On our welding positioner a brass sleeve rubs on the turning spindle and collects the welding current. It must not turn with the spindle, and no current may pass from it into the cradle. Design the post that holds it back.

The post hangs from a 5 mm steel floor plate, 112 mm from the spindle's axis, where there is a hole for an M8 screw. The sleeve's tail is 20 mm thick and its upper face lies 90 mm below the floor plate's underside. It has a slot 18.4 mm wide that points to the spindle. The sleeve has to float, along the slot and slightly up and down, to follow its own wear, but it must not drop off. A 24 mm washer and an M8 screw are available for the lower end. Friction pushes the tail sideways with 180 N at most. The sleeve gets warm. 200 a year.

The post has to insulate, stay stiff when warm and hold a thread, so I turn it from phenolic laminate rod. A steel post would need separate insulating bushes.

The lower end is an 18 mm peg, 0.4 mm smaller than the slot, so it blocks rotation but leaves the sleeve free to slide along it. The peg is 20.4 mm long for a 20 mm tail. The washer therefore tightens against the peg's end and not against the sleeve, which keeps 0.4 mm of float up and down.

Above the peg the post is 30 mm thick, and its shoulder keeps the sleeve from rising. The whole piece is 110.2 mm long. At the floor plate, 180 N on a 100 mm lever makes 18 N m, or 7 MPa in the 30 mm section. Both ends are tapped M8, 24 mm deep, because plastic threads need length. The two screws end far apart inside the post, so no metal bridges it.

CAD program (build123d, mm):

```python
"""Sleeve post, upright as fitted: z = 0 is the peg's lower end, and the top meets the floor plate's underside.

FLOOR_H (that underside) and SLEEVE_H (the lower face of the sleeve's tail) are heights from the machine's tilt axis.
"""

import math
from build123d import *

FLOOR_H = -4
SLEEVE_T = 20
SLEEVE_H = -114
POST_D = 30
POST_TAP = 24
PEG_D = 18
PEG_PLAY = 0.4
PITCH = {3: 0.5, 4: 0.7, 5: 0.8, 6: 1, 8: 1.25, 10: 1.5, 12: 1.75, 16: 2}
TAP_DRILL = {3: 2.5, 4: 3.3, 5: 4.2, 6: 5, 8: 6.8, 10: 8.5, 12: 10.2}
BASE = (Align.CENTER, Align.CENTER, Align.MIN)
HUNG = (Align.CENTER, Align.CENTER, Align.MAX)
FLIP = Rot(180, 0, 0)


def outline(corners, plane=Plane.XY):
    """A polygon from (x, y) or (x, y, corner radius), its normal that of the plane."""
    points = [c[:2] for c in corners]
    if sum(a[0] * b[1] - a[1] * b[0] for a, b in zip(points, points[1:] + points[:1])) < 0:
        points.reverse()
    with BuildSketch(plane) as sketch:
        Polygon(*points, align=None)
        for x, y, r in (c for c in corners if len(c) > 2 and c[2]):
            fillet(sketch.vertices().sort_by_distance((x, y, 0))[0], r)
    return sketch.sketch


def half_section(points):
    """The (radius, z) outline of a round piece."""
    return outline(points, Plane.XZ)


def drill_depth(d, thread):
    return thread + 3 * PITCH[d]


def tapped(place, d, thread):
    """A blind tapped hole that runs along the place's -z."""
    r, deep = TAP_DRILL[d] / 2, drill_depth(d, thread)
    with Locations(place):
        Cylinder(d / 2, thread, align=HUNG, mode=Mode.SUBTRACT)
        Cylinder(r, deep, align=HUNG, mode=Mode.SUBTRACT)
    with Locations(place * Pos(0, 0, -deep) * FLIP):
        Cone(r, 0, r * math.tan(math.radians(20)), align=BASE, mode=Mode.SUBTRACT)


PEG_H, PEG_LONG = SLEEVE_H - PEG_PLAY / 2, SLEEVE_T + PEG_PLAY
POST_LONG = FLOOR_H - PEG_H
POST = [(PEG_D / 2 - 0.5, 0), (PEG_D / 2, 0.5), (PEG_D / 2, PEG_LONG), (POST_D / 2, PEG_LONG), (POST_D / 2, POST_LONG - 1), (POST_D / 2 - 1, POST_LONG)]

with BuildPart() as post:
    revolve(half_section([(0, 0), *POST, (0, POST_LONG)]), Axis.Z)
    tapped(Pos(0, 0, POST_LONG), 8, POST_TAP)
    tapped(Location(FLIP), 8, POST_TAP)

result = post.part
```
